- Hood over a live busbar; keeps a 12 mm finger out and holds the bar down on an earthed plate.
- Datum: plate surface, bar centre; x along, z up (mm).
- Bar: 80 x 12, from z 16 to 32. It rests on a pedestal 13.2 wide, which has a barb 12 long in the middle of each side, flat underneath at z 4, 3 high and 0.9 proud.
- Wires at z 22.5: seven at x -35 to 19, every 9, from either side, collars up to 7 mm; one at x 32 from the -y side only, collar 13.
- M5 clamp screws above the seven, M8 at x 32; 10 long, hex sockets 2.5 and 4. They must not get lost.
- Plate: M4 threads at x ±49; 3.6 hole at (42.5, 5.5).
- Up to 80 °C.

Everything here follows from letting wires and keys in but not a finger. The hood is moulded in flame-retardant, glass-filled PBT with 2 mm walls.

- **Mouths:** the small ones are 7.4 mm, on both sides. The main one is 13.5 mm and would admit a finger, so it opens only where its wire enters. Sleeves about 3 and 8 mm long reach over the ferrules' collars.
- **Wells:** each screw backs out into a 5.5 mm deep well. The key holes on top are 4 and 6 mm, too small for the M5 and M8 screws to leave.
- **Inside:** 81.7 x 13.7 mm at the plate. With 1° of draft that still leaves about 0.3 mm round the top of the bar.
- **Fixing:** an ear at each end takes a screw. An off-centre 3 mm peg lets the hood go on one way only, so the main mouth always faces its wire.
- **Windows:** one on each side catches the pedestal's barb.

Slides form sleeves and windows.

CAD program (build123d, mm):

```python
"""Bar cover. The finger-safe hood that holds bar and carrier on the plate; its peg lets it go on one way only"""

from math import radians, tan
from build123d import *

PLAY = 0.3
RIB_DRAFT = 1
CORE_DRAFT = 0.5
STRINGS = 6
SCREW_HOLE = 4.5
BAR_W = 12
BAR_H = 16
BAR_LENGTH = 80
WAY_PITCH = 9
WAY_X = -35
MAIN_X = 32
WAY_Z = 6.5
WAY_D = 5.2
MAIN_D = 9
CLAMP = {WAY_D: 5, MAIN_D: 8}  # each way's screw
COLLAR_HOLE = {WAY_D: 7.4, MAIN_D: 13.5}  # for the collars of DIN 46228-4 ferrules, 6 and 25 mm2
BAR_WAYS = [*[(WAY_X + i * WAY_PITCH, WAY_D) for i in range(STRINGS + 1)], (MAIN_X, MAIN_D)]
BAR_Z = 16
COVER_T, COVER_R, COVER_L, COVER_W, COVER_ROOF = 2, 0.8, BAR_LENGTH + 1.7, BAR_W + 1.7, BAR_Z + BAR_H + PLAY  # inside
SLEEVE, KEY_HOLE, WELL = {WAY_D: 3, MAIN_D: 8}, {WAY_D: 4, MAIN_D: 6}, 5.5
BARB_Z = 4
BARB_L = 12
BARB_H = 3
EAR_X, EAR_END, PEG, PEG_D = 49, 55, (42.5, 5.5), 3
CUT, STANDING = Mode.SUBTRACT, (Align.CENTER, Align.CENTER, Align.MIN)


def level(x, y, z0, z1):
    """The plane through (x, y, z0) that faces z1."""
    return Plane((x, y, z0), (1, 0, 0), (0, 0, z1 - z0))


def block(x, y, z0, z1, w, h, r, mode=Mode.ADD, draft=RIB_DRAFT):
    """A rounded block, w x h at z0, that narrows towards z1."""
    with BuildSketch(level(x, y, z0, z1)) as outline:
        RectangleRounded(w, h, r)
    extrude(outline.sketch, abs(z1 - z0), taper=draft, mode=mode)


def post(x, y, z0, z1, d, mode=Mode.ADD, draft=0):
    with BuildSketch(level(x, y, z0, z1)) as outline:
        Circle(d / 2)
    extrude(outline.sketch, abs(z1 - z0), taper=draft, mode=mode)


def edges_at(piece, z):
    return piece.edges().filter_by(Plane.XY).filter_by_position(Axis.Z, z - 0.01, z + 0.01)


with BuildPart() as cover:
    block(0, 0, 0, COVER_ROOF + COVER_T, COVER_L + 2 * COVER_T, COVER_W + 2 * COVER_T, COVER_R + COVER_T)
    fillet(edges_at(cover, COVER_ROOF + COVER_T), 1.5)
    block(0, 0, 0, COVER_T, 2 * EAR_END, COVER_W + 2 * COVER_T, 3)
    post(*PEG, 0, -COVER_T, PEG_D, draft=5)
    for s in (-1, 1):
        post(s * EAR_X, 0, 0, COVER_T, SCREW_HOLE, CUT)
    # sleeves over the ferrules; the main way would admit a finger, so it opens on its wire's side only
    mouths = [(Plane((x, 0, BAR_Z + WAY_Z), z_dir=(0, s, 0)), COLLAR_HOLE[d] / 2, COVER_W / 2 + COVER_T + SLEEVE[d])
              for x, d in BAR_WAYS for s in (-1, 1) if s < 0 or d == WAY_D]
    for plane, r, length in mouths:
        with Locations(plane):
            Cone(r + COVER_T, r + COVER_T - length * tan(radians(RIB_DRAFT)), length, align=STANDING)
    # wells that keep the screws captive; the main screw fits only its own
    for x, d in BAR_WAYS:
        post(x, 0, COVER_ROOF, COVER_ROOF + WELL + COVER_T, CLAMP[d] + 0.8 + 2 * COVER_T, draft=CORE_DRAFT)
    block(0, 0, 0, COVER_ROOF, COVER_L, COVER_W, COVER_R, CUT)
    for x, d in BAR_WAYS:
        post(x, 0, COVER_ROOF, COVER_ROOF + WELL, CLAMP[d] + 1, CUT, CORE_DRAFT)
        post(x, 0, COVER_ROOF + WELL, COVER_ROOF + WELL + COVER_T, KEY_HOLE[d], CUT)
    for plane, r, length in mouths:
        with Locations(plane):
            Cone(r, r + length * tan(radians(CORE_DRAFT)), length, align=STANDING, mode=CUT)
    # windows for the carrier's barbs
    with Locations((0, 0, BARB_Z + BARB_H / 2)):
        Box(BARB_L + 1, 2 * COVER_W, BARB_H + PLAY, mode=CUT)

result = cover.part
```
